The rear axle of a mine vehicle rocks on a lengthwise pin of 60 mm, held at each end by a hanger that spans the frame. From the pin's axis, the frame's side beams have their inner faces 220 mm to left and right, the floor plate's top lies 195 mm below and the deck's underside 315 mm above. Hoses and looms pass through in a band 340 mm wide, from 215 to 280 mm above the axis. A keeper plate that locks the pin lies on the outer face of one hanger, held by two M12 screws 60 mm apart and 44.5 mm above the axis. Potholes put up to 65 kN upward on each hanger; make 80 a year, to live in mud and spray.

Everything here lies in one plane, so the hanger is a single 25 mm plate of S355, laser-cut to 440 × 510 mm. It fills the frame's section and is welded to the beams, which makes it a cross wall as well as a bearing.

The pin presses its hole with 65,000/(60 × 25) = 43 MPa. That hole is honed in line with its partner after welding, since welding pulls the plates. The 25 mm also give the keeper's M12 screws full threads.

The hoses get a window of 360 × 75 mm with 30 mm corners. It starts 210 mm above the axis, which leaves 180 mm of plate over the pin's hole.

The part in CadQuery (millimetres):

```python
"""Axle hanger. Heights run from the ground: the pin's axis lies along y, at x = 0 and z = 440."""

import cadquery as cq

BIG_PIN = 60
KEEPER_W = 40
KEEPER_PITCH = 60
KEEPER_DEPTH = 6
TYRE_R = 440
GROUND_CLEARANCE = 220
PLATE = 25
FLOOR = GROUND_CLEARANCE + PLATE
REAR_IN = 220
REAR_TOP = 755


def keeper_offset(d):
    return d / 2 - KEEPER_DEPTH + KEEPER_W / 2 + 0.5


def pin_holes(d, at):
    """A pivot pin's hole, and the two M12 holes of its keeper, which lies above it."""
    x, z = at
    keeper = [(x + u * KEEPER_PITCH / 2, z + keeper_offset(d)) for u in (-1, 1)]
    return (
        cq.Workplane("XZ")
        .pushPoints([at]).circle(d / 2)
        .pushPoints(keeper).circle(12 / 2)
        .extrude(-PLATE)
    )


def make_axle_hanger():
    # Carries the axle pin
    plate = (
        cq.Workplane("XZ")
        .center(0, (FLOOR + REAR_TOP) / 2)
        .rect(2 * REAR_IN, REAR_TOP - FLOOR)
        .extrude(-PLATE)
    )
    # hoses and looms
    window = (
        cq.Workplane("XZ")
        .center(0, (650 + 725) / 2)
        .rect(2 * 180, 725 - 650)
        .extrude(-PLATE)
        .edges("|Y").fillet(30)
    )
    return plate.cut(pin_holes(BIG_PIN, (0, TYRE_R))).cut(window)


result = make_axle_hanger()
```
